- One sheet of the stator core of a six-pole, 300 W servo motor turning at up to 4,000 rpm. The finished core is 50 mm long.
- Inside it runs a rotor 34 mm across; keep a gap of 0.4 mm or more. Flux density in the gap: about 0.8 T.
- Nine coils give 18 coil sides, one to a slot: 62 wires of 0.6 mm in a 0.2 mm liner, fed in from the bore.
- The core is held in an aluminium frame of 66 mm bore, heated for fitting. In use both get up to 80 K warmer.
- An M3 screw in the frame, straight above the axis, can reach in to a radius of 31.8 mm to stop the core turning.
- The sheets must be joined into one core before winding, with nothing standing out of the outside.
- Yearly need: 6,000 cores.

A progressive die stamps the sheet from 0.5 mm M400-50A; the field changes at only 200 Hz at top speed. A hundred sheets make the 50 mm core, or 600,000 a year.

The 35 mm bore leaves a 0.5 mm gap. Slots stand 6.1 mm apart there, so a 3.2 mm tooth carries 0.8 × 6.1/3.2 = 1.5 T. The teeth are parallel, which keeps that figure along their length. Each slot has about 44 mm² for 17.5 mm² of copper, a fill of 40%, and a 2 mm mouth that passes the wires.

The outside is 66.09 mm. Of its 0.09 mm of interference, heat takes 11×10⁻⁶ × 66 × 80 = 0.06 mm. A notch 3.2 mm wide and 1.2 deep therefore takes the frame's screw. Three round grooves hold the weld beads below the outside. Notch and grooves all lie behind teeth, where the yoke has the most iron round them.

CAD program (FreeCAD, mm):

```python
"""Lamination."""

import math
import FreeCAD as App
import Part
from FreeCAD import Vector

STATOR_D = 66
STATOR_BORE = 35
SHRINK_FIT = 0.09
SHEET_T = 0.5
WELDS = 3
WELD_GROOVE_D = 2.4
STATOR_NOTCH = (3.2, 1.2)
NOTCH_FLOOR = STATOR_D / 2 - STATOR_NOTCH[1]
SLOTS, TOOTH_W, SLOT_MOUTH, SLOT_TIP, SLOT_IN, SLOT_OUT, SLOT_R = 18, 3.2, 2, 18.3, 19, 28, 1.5


def polar(r, angle):
    return r * math.cos(math.radians(angle)), r * math.sin(math.radians(angle))


WELD_GROOVES = [polar(STATOR_D / 2, 30 + 360 * k / WELDS) for k in range(WELDS)]


def slot_half(x):
    """Half the width of a slot between parallel teeth, x from the axis."""
    return x * math.tan(math.pi / SLOTS) - TOOTH_W / 2 / math.cos(math.pi / SLOTS)


SLOT = [
    (STATOR_BORE / 2 - 1, -SLOT_MOUTH / 2),
    (SLOT_TIP, -SLOT_MOUTH / 2),
    (SLOT_IN, -slot_half(SLOT_IN)),
    (SLOT_OUT, -slot_half(SLOT_OUT)),
    (SLOT_OUT, slot_half(SLOT_OUT)),
    (SLOT_IN, slot_half(SLOT_IN)),
    (SLOT_TIP, SLOT_MOUTH / 2),
    (STATOR_BORE / 2 - 1, SLOT_MOUTH / 2),
]

slot = Part.Face(Part.makePolygon([Vector(x, y, 0) for x, y in SLOT + SLOT[:1]])).extrude(Vector(0, 0, SHEET_T))
corners = [e for e in slot.Edges if e.BoundBox.ZLength > SHEET_T / 2 and e.CenterOfMass.x > SLOT_OUT - 0.01]
slot = slot.makeFillet(SLOT_R, corners)

sheet = Part.makeCylinder((STATOR_D + SHRINK_FIT) / 2, SHEET_T)
sheet = sheet.cut(Part.makeCylinder(STATOR_BORE / 2, SHEET_T))
for k in range(SLOTS):
    sheet = sheet.cut(slot.rotated(Vector(0, 0, 0), Vector(0, 0, 1), 360 * k / SLOTS))
for x, y in WELD_GROOVES:
    sheet = sheet.cut(Part.makeCylinder(WELD_GROOVE_D / 2, SHEET_T, Vector(x, y, 0)))
notch = Part.makeBox(STATOR_NOTCH[0], STATOR_NOTCH[1] + 1, SHEET_T, Vector(-STATOR_NOTCH[0] / 2, NOTCH_FLOOR, 0))
sheet = sheet.cut(notch)

result = sheet.removeSplitter()
Part.show(result)
```
